A belt pulley is needed, 200 a year, to turn the tool shaft of a robot with up to 30 N m at 1.5 times the torque of a flanged 28-tooth AT5 pulley, 162 mm away on a 25 mm belt. Heights are from the top of the bearing inner rings that it clamps, which are 57 mm outside with the fixed outer rings close round them: the hub's Ø50 end stands 2.7 mm up, with six M4 threads on Ø41.5 and, on the same circle midway between two of them, a 4 mm pin that stands 8 mm out of its face; a fixed plate with a Ø65 hole reaches 4 mm up; and the belt runs from 7 to 32 mm. A 30 mm shaft slides through the middle, and two 16 mm guide rods, 60 mm towards the other pulley and 42 mm to each side, stand outside the belt.

A ratio of 1.5 on 28 teeth means 42 teeth. That is 65.6 mm across, and the belt's back still passes the rods with 3.7 mm to spare.

AT5 pulley bar is sold with its teeth cut, so the part is sawn from aluminium bar and turned, and no gear cutting is paid for. The jaws run true to the tooth tips, which keeps bore and teeth in line.

The toothed length is 27 mm for the 25 mm belt. It has no flanges, because the small pulley's flanges guide the belt. Below the teeth a Ø56 boss, 6 mm high, reaches down through the fixed plate and lands on the inner rings only.

A recess 3 mm deep centres on the hub's end and stays 0.3 mm clear of its face, so the six screws clamp the rings. The rest of the bore is 33 mm, which clears the shaft.

The part in build123d (millimetres):

```python
"""Spline pulley. Turned from 42-tooth AT5 pulley bar. The top of the bearing inner rings, from which the brief gives heights, is at z = 40."""

import math
from collections import namedtuple
from build123d import *

FIT = 0.03
LEAD_IN = 0.5
PILOT_H = 3
HUB_BEARING = (50, 72, 12)
BOSS_Z = 40
HUB_BORE = 33
Belt = namedtuple("Belt", "width back pitch_line tip_round")
LIFT_BELT, ROLL_BELT = Belt(15, 1.7, 0.57, 0.45), Belt(25, 1.5, 0.61, 0.7)  # HTD 5M, AT5
HTD_GROOVE_D, HTD_GROOVE_SINK = 3.2, 0.55
AT_GROOVE_W, AT_GROOVE_DEPTH, AT_FLANK, AT_ROOT_R = 2.7, 1.1, 25, 0.3  # ISO 17396
BELT_PITCH = 5
LARGE_TEETH = 42
ROLL_TEETH_Z = 46
PULLEY_BOSS_D = 56
HANGING = (Align.CENTER, Align.CENTER, Align.MAX)
PITCH = {3: 0.5, 4: 0.7, 5: 0.8, 6: 1, 8: 1.25, 12: 1.75, 16: 1.5}
CORE = {3: 2.5, 4: 3.3, 5: 4.2, 6: 5, 8: 6.8, 12: 10.2, 16: 14.5}
CLEAR = {3: 3.4, 4: 4.5, 5: 5.5, 6: 6.6, 8: 9}
COUNTERBORE = {4: 8, 5: 10, 6: 11, 8: 14.5, 16: 24}
Holes = namedtuple("Holes", "kind size places depth sink", defaults=[0])


def polar(radius, degrees):
    return radius * math.cos(math.radians(degrees)), radius * math.sin(math.radians(degrees))


def circle(d, count, first=0, x=0):
    return [(x + polar(d / 2, first + 360 * k / count)[0], polar(d / 2, first + 360 * k / count)[1]) for k in range(count)]


def above(points, z):
    return [Pos(x, y, z) for x, y in points]


def tap_depth(holes):
    return holes.depth + 2 * PITCH[holes.size]


def core_depth(holes):
    return holes.depth + 4 * PITCH[holes.size]


def drill(*tables):
    """Cuts these holes in the part that is being built."""
    for holes in tables:
        kind, size, places, depth, sink = holes
        steps = {
            "tap": lambda: [(size, tap_depth(holes)), (CORE[size], core_depth(holes))],
            "tap through": lambda: [(size, depth)],
            "clear": lambda: [(CLEAR[size], depth)] + [(COUNTERBORE[size], sink)] * bool(sink),
            "sunk": lambda: [(CLEAR[size], depth)],
            "spot face": lambda: [(COUNTERBORE[size], depth)],
            "plain": lambda: [(size, depth)],
            "blind": lambda: [(size, depth)],
            "dowel": lambda: [(size, depth + 1), (size - 0.2, depth + 2)],
            "dowel through": lambda: [(size, depth)],
            "reamed": lambda: [(size, depth + 1)],
        }[kind]()
        with Locations(*places):
            for d, length in steps:
                Cylinder(d / 2, length, align=HANGING, mode=Mode.SUBTRACT)
            if kind == "blind":
                with Locations((0, 0, -depth)):
                    Cone(0, size / 2, 0.3 * size, align=HANGING, mode=Mode.SUBTRACT)
            if kind == "sunk":
                Cone(size / 2, 1.12 * size, 0.62 * size, align=HANGING, mode=Mode.SUBTRACT)


def broken(corners):
    """A closed (r, z) outline; a third number chamfers that corner."""
    points = []
    for k, corner in enumerate(corners):
        here = Vector(*corner[:2])
        for other in (corners[k - 1], corners[(k + 1) % len(corners)]) if len(corner) > 2 else (None,):
            point = here + (Vector(*other[:2]) - here).normalized() * corner[2] if other else here
            points.append((point.X, point.Y))
    return points


def section(corners):
    with BuildSketch(Plane.XZ) as sketch:
        Polygon(*broken(corners), align=None)
    return sketch.sketch


PULLEY_WEB_Z, PULLEY_SCREWS = BOSS_Z + PILOT_H, (HUB_BORE + HUB_BEARING[0]) / 2
DRIVE_PIN_AT = [polar(PULLEY_SCREWS / 2, 30)]


def tip_r(teeth, belt):
    return teeth * BELT_PITCH / (2 * math.pi) - belt.pitch_line


def groove(belt, play=0):
    """One groove, its mouth at the origin and open toward +x; with play it is the belt's tooth."""
    with BuildSketch() as sketch:
        if belt is LIFT_BELT:
            with Locations((-HTD_GROOVE_SINK, 0)):
                Circle(HTD_GROOVE_D / 2 - play)
        else:
            floor, mouth = AT_GROOVE_W / 2 - play, AT_GROOVE_W / 2 - play + (AT_GROOVE_DEPTH + 1) * math.tan(math.radians(AT_FLANK))
            Polygon((-AT_GROOVE_DEPTH, -floor), (1, -mouth), (1, mouth), (-AT_GROOVE_DEPTH, floor), align=None)
            fillet(sketch.vertices().group_by(Axis.X)[0], AT_ROOT_R)
    return sketch.sketch


def toothed(teeth, belt):
    """The section of a pulley, with the tips of its teeth rounded."""
    tip, gap = tip_r(teeth, belt), groove(belt)
    with BuildSketch() as sketch:
        Circle(tip)
        with PolarLocations(tip, teeth):
            add(gap, mode=Mode.SUBTRACT)
        fillet(sketch.vertices().filter_by(lambda v: abs(math.hypot(v.X, v.Y) - tip) < 1e-4), belt.tip_round)
    return sketch.sketch


ROLL_TEETH_TOP, ROLL_PULLEY_R = ROLL_TEETH_Z + ROLL_BELT.width + 2, tip_r(LARGE_TEETH, ROLL_BELT) + LEAD_IN
ROLL_PULLEY_PROFILE = [((HUB_BEARING[0] + FIT) / 2, BOSS_Z, LEAD_IN), (PULLEY_BOSS_D / 2, BOSS_Z), (PULLEY_BOSS_D / 2, ROLL_TEETH_Z), (ROLL_PULLEY_R, ROLL_TEETH_Z),
                       (ROLL_PULLEY_R, ROLL_TEETH_TOP), (HUB_BORE / 2, ROLL_TEETH_TOP, LEAD_IN), (HUB_BORE / 2, PULLEY_WEB_Z), ((HUB_BEARING[0] + FIT) / 2, PULLEY_WEB_Z)]
ROLL_PULLEY_HOLES = [Holes("clear", 4, above(circle(PULLEY_SCREWS, 6), ROLL_TEETH_TOP), ROLL_TEETH_TOP - PULLEY_WEB_Z),
                     Holes("plain", 4.05, above(DRIVE_PIN_AT, ROLL_TEETH_TOP), ROLL_TEETH_TOP - PULLEY_WEB_Z)]

with BuildPart() as part:
    extrude(Pos(0, 0, BOSS_Z) * toothed(LARGE_TEETH, ROLL_BELT), ROLL_TEETH_TOP - BOSS_Z)
    revolve(section(ROLL_PULLEY_PROFILE), Axis.Z, mode=Mode.INTERSECT)
    drill(*ROLL_PULLEY_HOLES)

result = part.part
```
